- Carries the fitting instructions on a server cooler, where a technician reads them from above before undoing anything.
- It goes on the flat, closed top of three aluminium fin stacks standing side by side: 70.3 mm across the air, 44 mm along it.
- The stacks have rows of small lock notches across the air. The inner edges of these rows are 5.25 mm from either end of the 44 mm, and the notches should stay uncovered.
- Air of up to about 50 °C blows along it, and the fins under it may reach 70 °C.
- Applied by hand after all soldering and washing.
- 50,000 a year.

Polyester film stands 70 °C and moving air, where paper would curl. It is die-cut and self-adhesive, 0.15 mm thick.

The size follows from the flat area. At 67 mm wide it spans all three stacks and stops 1.65 mm inside their edges at each side. Between the two rows of notches there are 33.5 mm, so a length of 30 mm leaves 1.75 mm at each end for placing by hand. Across the air, a width of 70 mm would leave only 0.15 mm at each side, which a hand can't hold: an edge would often overhang the fins, with bare adhesive under it, and might lift. At 67 mm the adhesive lies only on closed metal.

The corners have a 1 mm radius, because a sharp corner is where a label in an air stream starts to lift.

CAD program (CadQuery, mm):

```python
"""Top label."""

import cadquery as cq

LABEL_T, LABEL_R = 0.15, 1
TOP_LABEL = (67, 30)

result = cq.Workplane("XY").rect(*TOP_LABEL).extrude(LABEL_T).edges("|Z").fillet(LABEL_R)
```
